The lead screw of the crawler's deck lift ends in a bearing block, and the block's outer face is open. Please design the cover for it.

With the screw's axis as datum, the face reaches 30 mm to each side, 20 mm up and 26 mm down. A 26 mm hole surrounds the axis. Four M3 threads lie 15 mm to each side and 12.5 mm above and below. Inside, the screw stops 0.5 mm behind the face and its nut 1 mm, and they turn.

The bearing has its own seals and takes all the thrust, so the cover only keeps scale and fingers off the nut. It must come off for adjusting the bearing. Oil, water and knocks are to be expected. Twenty a year.

Nothing pushes on this cover, so a flat plate is enough. The screw stops 0.5 mm behind the face, which means the inside has to stay flat and the screw heads go outside.

A rectangle of 38 × 32 mm covers the 26 mm hole by 6 mm at the sides and 3 mm above and below. It stays within the block's face. Four 3.4 mm holes match the threads, and the heads of M3 button screws just fit inside its edges.

I choose 2 mm stainless sheet. It stays flat between the screws, takes knocks, and needs no paint that would chip each time the cover comes off. A laser cuts the outline, the 3 mm corner radii and the holes in one go, with no tool to pay for at twenty a year.

CAD program (OpenSCAD, mm):

```openscad
// Pedestal cap.

$fn = 96;

PEDESTAL_CAP = [38, 32, 2];  // width, height, thickness
PEDESTAL_CAP_SCREWS = [for (x = [-15, 15], z = [-12.5, 12.5]) [x, z]];
CORNER_R = 3;
CLEAR_M3 = 3.4;

module rounded_rectangle(w, h, r) {
    offset(r = r)
        square([w - 2 * r, h - 2 * r], center = true);
}

module pedestal_cap() {
    w = PEDESTAL_CAP[0];
    h = PEDESTAL_CAP[1];
    t = PEDESTAL_CAP[2];

    translate([0, t, 0])
        rotate([90, 0, 0])
            linear_extrude(height = t)
                difference() {
                    rounded_rectangle(w, h, CORNER_R);
                    for (p = PEDESTAL_CAP_SCREWS)
                        translate(p)
                            circle(d = CLEAR_M3);
                }
}

pedestal_cap();
```
